- 24 a year: one at each end of a robot's upper arm, between its tube and a joint housing.
- Datum: the mouth of the housing's socket, on the tube's axis. Positive is into the housing.
- Socket: 90 mm bore, 11 mm deep, narrowing to 87 at 6.5 mm. Twelve radial M3 x 12 screws enter at +4.2, their heads on a 103 mm circle. A 3 mm slot takes a pin at +2.8.
- A rubber ring, 2.5 mm thick and 107 mm across, lies on the socket's mouth and needs 3 mm of room.
- The housing's port is 106 mm across.
- Tube: 6061, 86 mm outside, bored to 81 mm for 26 mm. Its end lies at -39, with a 4 mm pin hole 12.5 mm in from there, in line with the slot.
- Leads with plugs pass through; keep 40 mm free.
- Load: 202 N m of bending or twist.
- Grit and water outside.

The joint to the housing must come apart, while the one to the tube never needs to. So the housing side is a screwed spigot and the tube side a bonded lap.

The lap is 80.9 mm across and 25 mm long, with 0.05 mm for adhesive all round. In bending the bond sees 202,000 / (π x 40.5² x 25) = 1.6 MPa, which an epoxy carries easily. The lap's wall is 3.45 mm, and its stress is 13 MPa. A 4 mm pin sets the turn while the adhesive cures.

The spigot carries twelve M3 threads and a pressed 3 mm pin. Its O-ring lies on an 87 mm nose, where it passes the socket's screw holes untouched.

Between them the outside falls from a 106 mm collar, which matches the port, to the tube's 86. The collar starts 3 mm back, for the rubber ring. The way through is never under 70 mm.

It is turned from 6061, like the tube.

The part in build123d (millimetres):

```python
"""Upper arm end."""

from dataclasses import dataclass
from build123d import *

COVER_T = 1.5


class LARGE:
    """Base, shoulder and elbow."""
    name = "Large"
    d, front, rear, rear_slope, cap_end, cap_round, cap_wall = 110, 58, -54, 0, -72, 6, 2.5
    port_d, port_face, socket_d, socket_l, cover_w, port_screw_z = 106, 64, 90, 11, 8.9, 4.2
    nose_d, nose_z, port_seal, port_seal_z = 87, 6.5, (84.5, 1.5), 9
    clamp_end, guard_t, reach = 65, 3, 68.2  # reach: where the next port's face lies
    guard_sheet = 2.5  # the guard ring runs clear of the clamp ring
    roller_bore, roller_d, roller_z, backing_bore, backing_t = 60, 90, (46, 59), 82, 2
    neck_d, output_seal_d, output_seal_w, well_d, well_z, well_cone, flange_way = 70, 78, 5, 70, 67, 6, 24
    spline_d, spline_pilot, spline_z, carrier_t, pilot_l = 85, 66, (28, 38), 5.5, 2
    cup_d, cup_t, boss_d, boss_bore, boss_z = 63.5, 0.7, 46, 22, (6, 11)
    gear_room, cup_room, web_rear, winding_floor, winding_room_w = 85.6, 80, -6.5, -2, 16  # the motor's end turns lie in a groove in the web
    shaft_d, journal_d, tail_d, shaft_bore, shaft_end, tube_d, tube_bore = 20, 17, 16, 13, -44.5, 12, 10
    ball_d, ball_w, ball_ring, front_ball_z, rear_ball_z = 26, 5, 19.9, 41, -36  # 6803
    tube_ball_d, tube_ball_w = 18, 4  # 6701
    seal_d, seal_w = 26, 4
    stator_d, stator_bore, rotor_bore, stack_z, winding_l, winding_d = 85, 63, 51, (-27, -9), 5.5, 80
    rear_room, plate_d, plate_z = 101, 100, (-39, -35)
    brake_d, brake_bore, brake_end, disc_d, disc_t, square, square_d, motor_ring_bore = 80, 44, -53, 62, 3.5, 43, 48, 23
    reader_t, spacer_l, board_d, board_hole, board_t = 1.6, 3, 82, 18, 1.6
    way_w, way_floor, way_end, way_notch, lead_r, sleeve = 14, 44, (12, -34), 14, 37.5, (5, 7)
    cap_seal, cap_seat, cap_boss, cap_angle = (103, 2), -60.8, 7, 0
    boss_screws, spline_screws, flange_screws, clamp_screws = (6, 18, 8, 36), (4, 12, 12, 75), (5, 20, 8, 46), (4, 12, 8, 100)
    # The boss screws are class 12.9, drawn to 13 kN each: at a friction of 0.15 they hold 280 N m, and the brake slips at 202
    boss_dowels, hub_grip, tube_screw_l = (4, 10, 4), 0.04, 5
    port_screws, plate_screws, cap_screws = (3, 12, 12, port_d - 2 * COVER_T), (4, 10, 4, 93), (3, 25, 3, 93)
    brake_screws, board_screws = (3, 12, 3, 71), (3, 10, 3, 71)
    # The motor's 1.9 N m give 144 N m at an efficiency of 0.75; the gear bears an average of 140 and peaks of 204; the peak takes 19 A
    rated, peak = 140, 180
    # On the drive board: the sockets' mouths, the way that the motor's looks, and the holes of the lead through the tube
    plug_z, supply_r, bus_socket, motor_socket, motor_way = 2.6, 31, (33, -11.5), (-8, -23.6), -60
    lead_holes = {"GND": (15.5, -15), "+48V": (10, -18), "WRISTS": (4.5, -20), "BUS_A": (4.5, -13.5), "BUS_B": (1.5, -14.5)}
    phase_d, brake_socket = 2.2, ((8, -33), 180)


class SMALL:
    """The three wrist joints."""
    name = "Small"
    d, front, rear, rear_slope, cap_end, cap_round, cap_wall = 70, 41, -28, 11, -42, 4, 2
    port_d, port_face, socket_d, socket_l, cover_w, port_screw_z = 67, 43, 55, 9, 7.8, 3.7
    nose_d, nose_z, port_seal, port_seal_z = 53, 5.4, (50.5, 1.5), 7.3
    clamp_end, guard_t, reach = 47, 2, 49.2
    guard_sheet = 1.5
    roller_bore, roller_d, roller_z, backing_bore, backing_t = 30, 55, (32, 42), 47, 1.5
    neck_d, output_seal_d, output_seal_w, well_d, well_z, well_cone, flange_way = 40, 47, 4, 40, 47.5, 4.5, 16
    spline_d, spline_pilot, spline_z, carrier_t, pilot_l = 50, 38, (20, 26), 4, 1.7
    cup_d, cup_t, boss_d, boss_bore, boss_z = 35.6, 0.5, 27, 13, (2.5, 5.5)
    gear_room, cup_room, web_rear, winding_floor, winding_room_w = 50.6, 48, -4.5, -2, 8
    shaft_d, journal_d, tail_d, shaft_bore, shaft_end, tube_d, tube_bore = 12, 10, 9, 7, -25, 6, 5
    ball_d, ball_w, ball_ring, front_ball_z, rear_ball_z = 19, 5, 12.9, 29.5, -21.3  # 6800
    tube_ball_d, tube_ball_w = 10, 3  # MR106
    seal_d, seal_w = 16, 3
    stator_d, stator_bore, rotor_bore, stack_z, winding_l, winding_d = 50, 35, 26, (-15, -7), 4, 46
    rear_room, plate_d, plate_z = 62.6, 62, (-23, -20)
    brake_d, brake_bore, brake_end, disc_d, disc_t, square, square_d, motor_ring_bore = 48, 28, -31, 37, 2, 26.5, 30, 13
    reader_t, spacer_l, board_d, board_hole, board_t = 1, 2, 49, 11, 1.6
    way_w, way_floor, way_end, way_notch, lead_r, sleeve = 16, 26.5, (0, -18.3), 22, 22.1, (3.5, 5)
    cap_seal, cap_seat, cap_boss, cap_angle = (65, 1.5), -36.6, 5.4, 60
    boss_screws, spline_screws, flange_screws, clamp_screws = (3, 12, 8, 21), (2.5, 8, 12, 44), (3, 12, 8, 23.5), (3, 8, 8, 62.5)
    # The boss screws are class 12.9, drawn to 3.7 kN each
    boss_dowels, hub_grip, tube_screw_l = (3, 6, 4), 0.03, 4
    port_screws, plate_screws, cap_screws = (2.5, 8, 6, port_d - 2 * COVER_T), (2.5, 8, 4, 56.4), (2.5, 16, 3, 56.4)
    brake_screws, board_screws = (2.5, 8, 3, 42), (2.5, 8, 3, 42)
    # The motor's 0.25 N m give 19 N m; the gear bears an average of 14 and peaks of 36; the peak takes 5.1 A
    rated, peak = 14, 36
    plug_z, supply_r, motor_socket, motor_way = 1.4, 21.7, (0, -15), -90
    lead_holes = {"GND": (10.3, -4.8), "+48V": (10.3, 4.8), "BUS_A": (10.3, 1.4), "BUS_B": (10.3, -1.4)}
    phase_d = 1.5


FIT = 0.04
BOND = 0.05  # room for adhesive
PORT_PIN, PORT_PIN_OUT, PORT_PIN_Z, PORT_PIN_ANGLE = (3, 6), 2, 2.8, 270
GROOVE_W = {1.5: 2, 2: 2.65}  # by an O-ring's cord
LEAD_IN = 0.5
ROUND_FACE_SUNK = 0.15  # keeps a countersunk head's rim under a round face
UPPER_TUBE_D, UPPER_TUBE_SEAT, UPPER_FLARE = 86, 81, (8, 27, 36)  # flare: end of the collar, foot of the cone, seam
FOREARM_TUBE_D, FOREARM_TUBE_SEAT, FOREARM_FLARE = 62, 57, (4, 14, 22)
TUBE_LAP = 25
LAP_PIN = (4, 8)
PITCH = {2.5: 0.45, 3: 0.5, 4: 0.7, 5: 0.8, 6: 1, 8: 1.25, 10: 1.5, 12: 1.75, 16: 2}


@dataclass(frozen=True)
class Holes:
    """Equal holes. Each place lies on the face, with its z pointing out of it."""
    places: list
    d: float
    depth: float
    pitch: float = 0
    blind: bool = False
    counterbore: tuple = ()
    countersink: float = 0
    reamed: bool = False

    @property
    def drill_d(self):
        return round(self.d - self.pitch, 2)

    @property
    def drill_depth(self):
        return self.depth + 3 * self.pitch * self.blind


def tapped(places, thread, depth, blind=True, pitch=None):
    return Holes(places, thread, depth, pitch or PITCH[thread], blind)


def drill(*groups):
    """Takes the holes out of the part that is being built."""
    for holes in groups:
        r, core = holes.d / 2, holes.drill_d / 2
        mouth = [(r, 0)]
        if holes.counterbore:
            wide, sunk = holes.counterbore
            mouth = [(wide / 2, 0), (wide / 2, -sunk), (r, -sunk)]
        if holes.countersink:
            mouth = [(holes.countersink / 2 + 0.3, 0.3), (r, r - holes.countersink / 2)]
        end = [(r, -holes.depth), (0, -holes.depth)]
        if holes.blind:
            end[1:] = [(core, -holes.depth), (core, -holes.drill_depth)] * bool(holes.pitch) + [(0, -holes.drill_depth - 0.6 * core)]
        tool = Solid.revolve(Face(Wire.make_polygon([(x, 0, z) for x, z in [(0, mouth[0][1]), *mouth, *end]])), 360, Axis.Z)
        with Locations(*holes.places):
            add(tool, mode=Mode.SUBTRACT)


def spokes(d, count, z, start=0):
    return [Rot(0, 0, start + 360 * k / count) * Pos(d / 2, 0, z) * Rot(0, 90, 0) for k in range(count)]


def outline(points):
    """A face through points (x, y); a third number chamfers that corner, or rounds it if negative."""
    with BuildSketch(mode=Mode.PRIVATE) as sketch:
        Polygon(*[p[:2] for p in points], align=None)
        for x, y, size in (p for p in points if len(p) > 2 and p[2]):
            corner = sketch.vertices().sort_by_distance((x, y, 0))[0]
            chamfer(corner, size) if size > 0 else fillet(corner, -size)
    return sketch.sketch


def half_section(profile):
    return outline([(d / 2, *rest) for d, *rest in profile])


def turn(profile, at=Location(), mode=Mode.ADD):
    """Revolves a profile of (diameter, z) into the part that is being built."""
    revolve(at * (Plane.XZ * half_section(profile)), Axis(at), mode=mode)


def port_spokes(j, d, z):
    count = j.port_screws[2]
    return spokes(d, count, z, start=180 / count * (count % 4 == 0))


def port_pin(j, face, d):
    return spokes(d, 1, face + PORT_PIN_Z, PORT_PIN_ANGLE)[0]


def spigot_holes(j, face):
    thread, length, count, d = j.port_screws
    engaged = length + ROUND_FACE_SUNK - (d - j.socket_d) / 2
    return [tapped(port_spokes(j, j.socket_d, face + j.port_screw_z), thread, round(engaged + 1.6 * PITCH[thread], 1)),
            Holes([port_pin(j, face, j.socket_d)], PORT_PIN[0], PORT_PIN[1] - PORT_PIN_OUT + 0.5, blind=True, reamed=True)]


def groove(seal, middle):
    """From, to and root diameter of an O-ring's groove."""
    bore, cord = seal
    return middle - GROOVE_W[cord] / 2, middle + GROOVE_W[cord] / 2, bore


def grooved(d, z0, z1, root):
    return [(d, z0), (root, z0), (root, z1), (d, z1)]


def spigot(j, face):
    """From the port's face to the spigot's end. The O-ring lies on a smaller nose, so that it passes the socket's screw holes untouched."""
    step, nose = face + j.nose_z - 0.2, j.nose_d - FIT
    return [(j.socket_d - FIT, step, 0.2), (nose, step), *grooved(nose, *groove(j.port_seal, face + j.port_seal_z)), (nose, face + j.socket_l, 0.3), (j.well_d, face + j.socket_l)]


LINKS = {LARGE: (UPPER_TUBE_D, UPPER_TUBE_SEAT, UPPER_FLARE), SMALL: (FOREARM_TUBE_D, FOREARM_TUBE_SEAT, FOREARM_FLARE)}
LAP_PIN_ANGLES = {LARGE: 270, SMALL: 90}  # in the port's frame


def tube_end_profile(j):
    """From the port's face: the spigot at +z, the flare and the tube's lap at -z."""
    d, seat, (collar, cone, seam) = LINKS[j]
    z, lap, bore = -j.guard_t, seat - 2 * BOND, seat - 7
    return [*spigot(j, 0)[::-1], (j.socket_d - FIT, z), (j.port_d, z), (j.port_d, z - collar, -5), (d, z - cone, -25), (d, z - seam), (lap, z - seam),
            (lap, z - seam - TUBE_LAP, LEAD_IN), (bore, z - seam - TUBE_LAP), (bore, z - 4), (j.well_d, z - 4)]


def lap_pin_holes(places, depth):
    return Holes(places, LAP_PIN[0], depth, reamed=True)


def tube_end_holes(j):
    d, seat, (collar, cone, seam) = LINKS[j]
    return [*spigot_holes(j, 0), lap_pin_holes(spokes(seat, 1, -j.guard_t - seam - TUBE_LAP / 2, LAP_PIN_ANGLES[j]), 4)]


j = LARGE

with BuildPart() as end:
    turn(tube_end_profile(j))
    drill(*tube_end_holes(j))

result = end.part
```
